- Job: holds a small air cylinder beside a plasma torch. The cylinder lowers two plate-finding probes before each cut.
- Datum: the torch's axis and tip.
- Torch: round body of phenolic laminate, 36 mm in diameter, free from 48 to 156 mm above the tip. The holder must slide on from below and be set in height and angle.
- Cylinder: parallel to the torch, axis 36 mm away. Its nose is M16x1.5, 16 mm long, with its shoulder 140 mm above the tip.
- The probes' fork rises to 94 mm above the tip.
- Load: 8 N of hanging weight; up to 100 N upwards if a probe meets the plate.
- Spatter and heat from the arc.
- 40 a year.

Two parallel holes 36 mm apart are all this part needs, so it is one piece of 12.7 mm S235, laser-cut to outline and then tapped. Steel stands the spatter, and zinc keeps off rust.

A collar of 54 mm diameter surrounds the torch. Its 36.6 mm bore slides on easily. One M5 set screw from the side opposite the cylinder fixes height and angle; the 8.7 mm wall there takes its whole length.

A wing 24 mm wide ends round the cylinder's axis. The nose screws straight into it, with about eight turns of M16x1.5 and 4 mm of wall at the thinnest. Between the two holes 9.7 mm remains.

The set screw's grip has to resist 100 N along the torch if a probe strikes. The torch's body is laminate, so the screw is tightened to 1 N m only. It then presses with 1 / (0.2 × 0.005) = 1,000 N, about 100 MPa under its 3.5 mm point. With friction of 0.15 there and at the bore's far side, the grip is 2 × 0.15 × 1,000 = 300 N. Under a harder blow it may slip, and is reset by hand.

The model, in FreeCAD:

```python
"""Cylinder holder."""

import FreeCAD as App
import Part
from FreeCAD import Vector

PLATE = 12.7
PLASMA_BODY = 36
CYLINDER_Y = -36
CYLINDER_NOSE = 16
UP = Vector(0, 0, 1)
YP = Vector(0, 1, 0)


def holes(shape, points, way, d, depth):
    """Holes sunk at the points of a face that looks along way."""
    return shape.cut([Part.makeCylinder(d / 2, depth, Vector(*p), way * -1) for p in points])


def torch_collar(bore, wing):
    """A collar with a set screw, and a wing that ends round this point."""
    end = Vector(wing[0], wing[1], 0)
    out = Vector(end).normalize() * (24 / 2)
    side = Vector(out.y, -out.x, 0)
    plan = Part.Wire([
        Part.LineSegment(side, end + side).toShape(),
        Part.Arc(end + side, end + out, end - side).toShape(),
        Part.LineSegment(end - side, side * -1).toShape(),
        Part.LineSegment(side * -1, side).toShape(),
    ])
    collar = Part.makeCylinder(bore / 2 + 9, PLATE)
    collar = collar.fuse(Part.Face(plan).extrude(UP * PLATE)).removeSplitter()
    collar = holes(collar, [(0, 0, PLATE)], UP, bore + 0.6, PLATE)
    return holes(collar, [(0, bore / 2 + 9, PLATE / 2)], YP, 5, bore / 2)


def make_cylinder_holder():
    """About the torch's axis; z = 0 is the holder's underside, 127.3 above the torch's tip."""
    holder = torch_collar(PLASMA_BODY, (0, CYLINDER_Y))
    holder = holes(holder, [(0, CYLINDER_Y, PLATE)], UP, CYLINDER_NOSE, PLATE)
    return holder.removeSplitter()


result = make_cylinder_holder()
Part.show(result)
```
